Needed: 3,000 a year of a part that steers and shelters a robot's motor harness where it leaves the turret for the moving arm.

Datum: the centre of a machined pad, 118 mm long and 26 mm wide, on the turret's left edge. x is forward, y outward to the left, z up. The deck round the pad lies 12 to 16 mm lower, and the part may overhang it.

- The harness is 34 mm thick. It comes from a clamp centred at x −50, y −141, z 48, where it runs outward.
- It must be held at x 40, y 10.5, z 82.5, running forward. From there it rises to the arm, which swings through 136°.
- People and loads pass on the outer side, so the harness must be covered there.
- Beyond the holding point hangs half a metre of harness, under 1 kg, shaken by the arm: allow 100 N in any direction.
- Coolant splash and swarf.

Holding and sheltering call for the same thing, a wall on the harness's outer side. I make it an angle of 3.04 mm S235: a foot of 130 × 42 mm on the pad, and an upright that reaches about 145 mm above it.

The upright's inner face stands 27.5 mm outward of the pad's centre, which is the harness's axis plus its radius. The harness lies against it, and a cable tie through two 12 × 4 mm slots holds it. The slots lie above and below the harness's axis, 24 mm apart.

A 100 N push at the tie bends the 130 mm wide fold with 100 × 0.0825 = 8.3 N m, about 41 MPa. Two M6 screws, 90 mm apart, hold the foot.

Laser cutting makes the free outline at no extra cost, and there is one bend. The piece is tumbled, so that no edge cuts the sleeve, then powder coated.

The model, in build123d:

```python
"""Harness guard.

The origin lies level with the pad's face, 24 mm outward of the pad's centre, where the bend begins; x, y and z point as in the brief.
"""

import math
from types import SimpleNamespace as Sizes
from typing import NamedTuple
from build123d import *

HERE = Location()


def up(z):
    return Pos(0, 0, z)


def grid(xs, ys):
    return [Pos(x, y) for x in xs for y in ys]


COARSE = {3: 0.5, 4: 0.7, 5: 0.8, 6: 1, 8: 1.25, 10: 1.5, 12: 1.75, 16: 2, 20: 2.5}


class Bolts(NamedTuple):
    """Screws of class 12.9, with thread locker, that go through grip into tapped holes at the places."""
    places: list
    size: int
    length: int
    grip: float

    def at(self, *frames):
        return self._replace(places=[f * p for f in frames for p in self.places])

    @property
    def heads(self):
        return [p * up(self.grip) for p in self.places]

    @property
    def tapped(self):
        return math.ceil(self.length - self.grip + 1.5 * COARSE[self.size])


SHEET, SHEET_RADIUS = 3.04, 3.5
TABLE = Sizes(d=540, under=300, top=346, dome=392)
GUARD = Sizes(place=Pos(95, 390, TABLE.top + 12), foot=(130, 42), tie=Pos(40, 76), bolts=Bolts(grid((-45, 45), (-24,)), 6, 12, SHEET),
              side=[(-65, 0), (65, 0), (88, 28, 8), (62, 138, 8), (2, 137, 4), (-4, 130, 4), (-33, 129, 5), (-34, 111, 4), (-78, 88, 10)])
FEATURES = []  # what the piece is made from, in order


def note(kind, **sizes):
    FEATURES.append(Sizes(kind=kind, **sizes))
    return FEATURES[-1]


def outline(corners):
    """The face within corners (x, y) or (x, y, radius)."""
    if sum(a[0] * b[1] - a[1] * b[0] for a, b in zip(corners[-1:] + corners, corners)) < 0:
        corners = corners[::-1]
    points, ends, edges = [Vector(*c[:2]) for c in corners], [], []
    for k, corner in enumerate(corners):
        p = points[k]
        if len(corner) == 2:
            ends.append((p, None, p))
            continue
        a, b = (points[k - 1] - p).normalized(), (points[(k + 1) % len(points)] - p).normalized()
        half = math.acos(a.dot(b)) / 2
        reach = corner[2] / math.tan(half)
        ends.append((p + a * reach, p + (a + b).normalized() * corner[2] * (1 / math.sin(half) - 1), p + b * reach))
    for before, (start, middle, end) in zip(ends[-1:] + ends, ends):
        edges += [Edge.make_line(before[2], start)] + ([Edge.make_three_point_arc(start, middle, end)] if middle else [])
    return upward(Face(Wire(edges)))


def upward(face):
    return face if face.normal_at().Z > 0 else -face


def oblong(long, wide, radius=0.0):
    if 2 * radius >= wide:
        return link(wide / 2, wide / 2, long - wide).moved(Pos((wide - long) / 2, 0))
    return outline([(sx * long / 2, sy * wide / 2, radius)[:3 if radius else 2] for sx, sy in ((1, 1), (-1, 1), (-1, -1), (1, -1))])


def link(r0, r1, long):
    """Two circles, at the origin and at x = long, and the tangents between them."""
    c = (r0 - r1) / long
    a, b = ([(x + r * c, side * r * math.sqrt(1 - c * c)) for side in (1, -1)] for x, r in ((0, r0), (long, r1)))
    return upward(Face(Wire([Edge.make_three_point_arc(a[0], (-r0, 0), a[1]), Edge.make_line(a[1], b[1]),
                             Edge.make_three_point_arc(b[1], (long + r1, 0), b[0]), Edge.make_line(b[0], a[0])])))


def disc(d):
    return Face(Wire.make_circle(d / 2))


def pierced(face, *openings):
    """The face less each opening (face, places)."""
    return upward(face.cut(*[hole.moved(p) for hole, places in openings for p in places]).face())


def prism(face, z0, z1, edge=0.0):
    solid = Solid.extrude(face.moved(up(z0)), (0, 0, z1 - z0))
    return solid.fillet(edge, [e for e in solid.edges() if e.bounding_box().size.Z < 1e-3]) if edge else solid


CLEARANCE = {3: 3.4, 4: 4.5, 5: 5.5, 6: 6.6, 8: 9, 10: 11, 12: 13.5, 16: 17.5, 20: 24}


def holes_for(bolts):
    return disc(CLEARANCE[bolts.size]), bolts.places


def sheet(face, thick):
    """The flat of a sheet piece that stays on z = 0."""
    extrude(face, thick, dir=(0, 0, 1))
    return note("sheet", face=face, thick=thick, place=HERE)


def bent(edge, thick, radius, angle):
    """Where a flange lies that is bent at the edge; the edge's y points off the sheet."""
    centre = thick + radius if angle > 0 else -radius
    return edge * up(centre) * Rot(angle, 0, 0) * up(-centre)


def flange(parent, edge, wide, face, radius, angle=90):
    """A bend at the edge, and the face beyond it."""
    t, start = parent.thick, parent.place * edge
    hinge = Axis((0, 0, t + radius if angle > 0 else -radius), (math.copysign(1, angle), 0, 0))
    place = parent.place * bent(edge, t, radius, angle)
    add([Solid.revolve(Plane.XZ * oblong(wide, t).moved(Pos(0, t / 2)), abs(angle), hinge).moved(start), prism(face, 0, t).moved(place)])
    return note("flange", parent=parent, edge=edge, wide=wide, face=face, radius=radius, angle=angle, thick=t, place=place)


def tie_slots(place):
    """A bridge for a cable tie round a bundle that runs along the place's x."""
    return oblong(12, 4, 2), [place * Pos(0, y) for y in (-12, 12)]


wide, long = GUARD.foot
with BuildPart() as part:
    foot = sheet(pierced(oblong(wide, long).moved(Pos(0, -long / 2)), holes_for(GUARD.bolts)), SHEET)
    flange(foot, HERE, wide, pierced(outline(GUARD.side), tie_slots(GUARD.tie)), SHEET_RADIUS)

result = part.part
```
